Design the carrier for four suction cups under a palletizing robot's vacuum generator. Datum is the generator's axis.

The generator's lower face is 75 mm across. It has M5 threads, 10 mm deep, at (±23, ±22) and (±15, 15), and in its middle a plug, 17 mm across, that stands out 5 mm.

The cups are 55 mm across and hang on M14 stems, each gripped between two nuts about 32 mm across. They stand at 65, 115, 245 and 295°. The user must be able to slide each one by hand between 56 and 100 mm from the axis, to suit the carton.

Cartons weigh up to 9 kg. With acceleration, and only two cups bearing, a cup pulls with 90 N. The smallest carton is 300 × 250 mm, and your part must stay within its outline. People stand nearby, so its edges will get a push-on rubber profile for 5 mm plate. It sits at the end of a long arm and should be light. 1,000 are needed a year.

All interfaces lie in one plane, so a flat plate will do, laser cut from 6061. The edge profile asks for 5 mm.

Four arms, 40 mm wide, run out from a 64 × 112 mm middle. Each has a slot 14.5 mm wide, whose centre line runs from 56 to 100 mm: the stem slides in it once the nuts are loose. Beside the slot 25.5 mm of metal remain. With 90 N at the outer end and a lever of 44 mm to the slot's inner end, it bends with 90 × 44 / 106 = 37 MPa. The middle bears more: if two neighbouring cups pull, the 53 mm of metal beside the first screws, 69 mm from the stems, bend with 180 × 69 / 221 = 56 MPa. Both are far below what 6061-T6 bears.

Two neighbouring cups can't both go all the way in: at 56 mm from the axis they would stand 47 mm apart, and they are 55 mm across. Both must stay at 70 mm or more, or one goes in to 56 mm while the other stands at 75 mm or beyond. The gripper's instructions must say so.

The arms end 120 mm from the axis. The plate measures about 221 × 125 mm and stays inside the smallest carton.

Six M5 screws hold it to the generator; six more holes are spare. A 20 mm hole clears the plug. The plate is tumbled, which takes the burr off its edges, and anodised black.

The part in CadQuery (millimetres):

```python
"""Cup bracket."""

import cadquery as cq

CLEARANCE = {3: 3.4, 4: 4.5, 5: 5.5, 6: 6.6, 8: 10, 12: 13.5}
BRACKET_T = 5
BRACKET_ARM = 40
BRACKET_SLOT = 14.5
BRACKET_HOLES = [(u * x, v * y) for x, y in ((23, 22), (15, 15), (14, 28)) for v in (1, -1) for u in (1, -1)]
CUP_R = 100
CUP_ANGLES = (65, 115, 245, 295)


def around(r, angles):
    """Places on a circle about z."""
    return [cq.Location((0, 0, 0), (0, 0, 1), a) * cq.Location((r, 0, 0)) for a in angles]


part = cq.Workplane("XY").rect(64, 112).extrude(BRACKET_T)
for place in around((CUP_R + 30) / 2, CUP_ANGLES):
    arm = (
        cq.Workplane("XY")
        .pushPoints([place])
        .slot2D(CUP_R - 30 + BRACKET_ARM, BRACKET_ARM)
        .extrude(BRACKET_T)
    )
    part = part.union(arm)
part = part.edges("|Z").filter(lambda e: abs(e.Center().x) < 10).fillet(3)

slots = (
    cq.Workplane("XY")
    .pushPoints(around(CUP_R - 22, CUP_ANGLES))
    .slot2D(44 + BRACKET_SLOT, BRACKET_SLOT)
    .extrude(BRACKET_T)
)
holes = cq.Workplane("XY").pushPoints(BRACKET_HOLES).circle(CLEARANCE[5] / 2).extrude(BRACKET_T)
bore = cq.Workplane("XY").circle(10).extrude(BRACKET_T)

result = part.cut(slots).cut(holes).cut(bore)
```
